Job: hold a robot's shoulder bearings and form the fixed ring gear of its planetary drive. Datum: inner end face, x outward along the axis, mm.

- Planets: three, 18 teeth, module 1.25, 25°, on 18.75 radius, x 0.4 to 12.2; sun 12 teeth.
- Carrier: 50 diameter, x 12.5 to 21.
- Bearings: 40 x 52 x 7, at x 21 to 28 and 36 to 43.
- Servo plate: on x 0, 71 diameter, 2.9 mm screws at ±26.5, ±26.5.
- Shoulder shell: 89 bore, x 14 to 43, with radial 2.9 mm screws at x 23, 25° either side of top and bottom.
- Two Hall sensors, 4.1 x 3 x 1.5, at 33.4 radius, 45° above and below the rear, 0.8 under the outer face, with leads running inward.
- Yoke: turns with the arm; a disc, 88 diameter, from x 44 outward, with a 40 journal that runs in through both bearings to the carrier. The sensors read a ring magnet, 66 x 56 x 3, flush in the disc's inner face.

The output reaches 17 N m, of which the ring holds 13.6; the arm adds 8.3 N m of bending. Greased, indoors. We need 40 a year.

Ring teeth: 12 + 2 x 18 = 48. Each planet pushes with 13.6 N m / (3 x 30 mm) = 151 N, about 20 MPa at the tooth root, which nylon 12 carries. So teeth and bearing seats can be one sintered piece, and stay in line without another joint. The teeth have 0.2 mm of backlash for print error, and 3.9 mm of wall behind them.

The bearings load their seats with 8.3 N m / 15 mm, some 550 N. The seats are printed with stock, bored, and left 0.03 mm loose for bonding, since nylon creeps out of a press fit. An 8 mm shoulder between them locates both.

The body is 71 mm across. A flange 4 mm thick and four ribs reach out to 88.8 mm and centre it in the shell; the ribs also take the radial screws. Bosses at the inner end take the plate's screws. The sensors lie in open pockets in the outer face, with slots for their leads.

CAD program (FreeCAD, mm):

```python
"""Ring housing. Here x runs from the robot's middle, so the inner end face, the brief's x 0, lies at x = 108; y is forward and z up."""

import math
import FreeCAD as App
import Part
from FreeCAD import Vector

O = Vector(0, 0, 0)
X = Vector(1, 0, 0)
PLAY = 0.2  # between mating prints
BOND = 0.03  # play of a bearing's ring in a reamed or bored nylon seat, or on a journal that is nylon or can't be pressed in; epoxy fills it
LEAD = 0.5  # lead-in chamfers
BEARINGS = {"6808": (40, 52, 7)}
MODULE = 1.25
PRESSURE = 25
RING_TEETH = 48
PRINT_BACKLASH = 0.2
SEAM = 151
PLATE_X, RING_X, CARRIER_X, SPIGOT_X = 104, 108, 120.5, 129
GEARBOX_R = 35.5
LINING_R = 44.5
PITCH_SEATS = (SPIGOT_X, SEAM - 7)
MAGNET, SENSOR, SENSOR_ANGLES = (56, 66, 3), (4.1, 3, 1.5), (-45, 45)  # ring on the yoke; Hall sensors a quarter turn apart, for its sine and cosine
SENSOR_R, SENSOR_SUNK = MAGNET[1] / 2 + 0.4, 0.8  # facing the magnet's outer rim, where its axial field peaks: about 55 mT, or 0.75 V
EAR = 26.5
PILOT = 2.3
# a screw: its length, the seat of its head, the way it comes from, the length it clamps
PLATE_SCREWS = [(13, Vector(PLATE_X, a * EAR, b * EAR), Vector(-1, 0, 0), 4) for a in (-1, 1) for b in (-1, 1)]
GEARBOX_SCREWS = [(9.5, Vector(131, 46.3 * math.sin(math.radians(a)), 46.3 * math.cos(math.radians(a))),
                   Vector(0, math.sin(math.radians(a)), math.cos(math.radians(a))), 1.9) for a in (25, 155, 205, 335)]


def turned(profile):
    """A solid of revolution from its (radius, height) corners."""
    points = [Vector(h, r, 0) for r, h in profile]
    return Part.Face(Part.makePolygon(points + points[:1])).revolve(O, X, 360)


def rod(d, a, b, at=O, way=X):
    return Part.makeCylinder(d / 2, abs(b - a), at + way * min(a, b), way)


def spigot(d, root, tip, lead=LEAD):
    """A journal with a lead-in at its tip."""
    s = math.copysign(lead, tip - root)
    solid = turned([(0, root), (d / 2, root), (d / 2, tip - s), (d / 2 - lead, tip), (0, tip)])
    return solid.rotated(O, X, 180 + SENSOR_ANGLES[0])  # the seam edge falls in a sensor's slot


def block(x0, x1, y0, y1, z0, z1):
    return Part.makeBox(x1 - x0, y1 - y0, z1 - z0, Vector(x0, y0, z0))


def pilots(fixes, past=1):
    """Pilot holes of thread-forming screws, which run on past their tips."""
    return [rod(PILOT, 0.6 - grip, -length - past, at, way) for length, at, way, grip in fixes]


def bosses(fixes, d, a, b):
    """Round bosses along the screws, from a to b, measured out from the heads' seats."""
    return [rod(d, a, b, at, way) for _, at, way, _ in fixes]


def gear(teeth, backlash, z0, z1, tip=1.0, root=1.25):
    """An involute spur gear about z with a tooth on +y."""
    pitch, angle = MODULE * teeth / 2, math.radians(PRESSURE)
    base, outer, inner = pitch * math.cos(angle), pitch + tip * MODULE, pitch - root * MODULE

    def involute(a):
        return math.tan(a) - a

    def half(r):
        return (math.pi * MODULE / 2 - backlash) / (2 * pitch) + involute(angle) - involute(math.acos(base / r))

    def point(r, a):
        return Vector(-r * math.sin(a), r * math.cos(a), z0)

    def flank(a, s):
        curve = Part.BSplineCurve()
        curve.interpolate([point(r, a + s * half(r)) for r in radii])
        return curve.toShape()

    radii = [inner + (outer - inner) * k / 4 for k in range(5)]
    edges, step = [], 2 * math.pi / teeth
    for k in range(teeth):
        a = k * step
        edges.append(flank(a, -1))
        edges.append(Part.Arc(point(outer, a - half(outer)), point(outer, a), point(outer, a + half(outer))).toShape())
        edges.append(flank(a, 1))
        edges.append(Part.Arc(point(inner, a + half(inner)), point(inner, a + step / 2), point(inner, a + step - half(inner))).toShape())
    return Part.Face(Part.Wire(edges)).extrude(Vector(0, 0, z1 - z0))


def race(size, share):
    """The diameter that lies this share of the way from a bearing's bore to its outside."""
    inside, outside, _ = BEARINGS[size]
    return inside + share * (outside - inside)


def along_x(x):
    """Lays a gear's axis on the pitch axis."""
    return App.Placement(Vector(x, 0, 0), App.Rotation(Vector(0, 1, 0), 90))


def make_ring_housing():
    """Ring gear and both bearing seats of the pitch axis."""
    inner, fit, (wide, long, thick) = PITCH_SEATS[0], LINING_R - PLAY / 2, SENSOR
    core = rod(2 * GEARBOX_R, RING_X, SEAM - 2)
    flange = spigot(2 * fit, SEAM, SEAM - 4)
    # four ribs that centre it and take the screws
    ribs = []
    for a in (25, 155, 205, 335):
        rib = block(124.5, SEAM - 3, -5, 5, 30, 50).rotated(O, X, a)
        ribs += rib.common(spigot(2 * fit, SEAM, 124.5)).Solids
    ring = core.fuse([flange] + ribs + bosses(PLATE_SCREWS, 7.5, -4, -16))

    # inner teeth
    teeth = gear(RING_TEETH, -PRINT_BACKLASH, 0, CARRIER_X - RING_X, 1.3, 0.85)
    teeth.Placement = along_x(RING_X)
    ring = ring.cut(teeth)

    # bearing seats with a shoulder between them
    room = MODULE * (RING_TEETH + 2.8) / 2
    r = (BEARINGS["6808"][1] + BOND) / 2
    shoulder = race("6808", 0.7) / 2
    floor = inner + BEARINGS["6808"][2]
    ring = ring.cut(turned([
        (0, CARRIER_X), (room, CARRIER_X), (room, inner - 1),
        (r + LEAD, inner - 1), (r, inner - 1 + LEAD), (r, floor),
        (shoulder, floor), (shoulder, PITCH_SEATS[1]),
        (r, PITCH_SEATS[1]), (r, SEAM - LEAD), (r + LEAD, SEAM), (0, SEAM)]))

    # the sensor's pocket, and an open slot for its lead
    bed = SEAM - SENSOR_SUNK - thick
    side = wide / 2 + PLAY
    for a in SENSOR_ANGLES:
        pocket = block(bed, SEAM, -SENSOR_R - 15, -SENSOR_R + long / 2 + PLAY, -side, side)
        slot = block(bed - 3, bed, -SENSOR_R - 15, -GEARBOX_R, -side, side)
        ring = ring.cut([pocket.rotated(O, X, a), slot.rotated(O, X, a)])

    ring = ring.cut(pilots(PLATE_SCREWS) + pilots(GEARBOX_SCREWS))
    return ring.removeSplitter()


result = make_ring_housing()
Part.show(result)
```
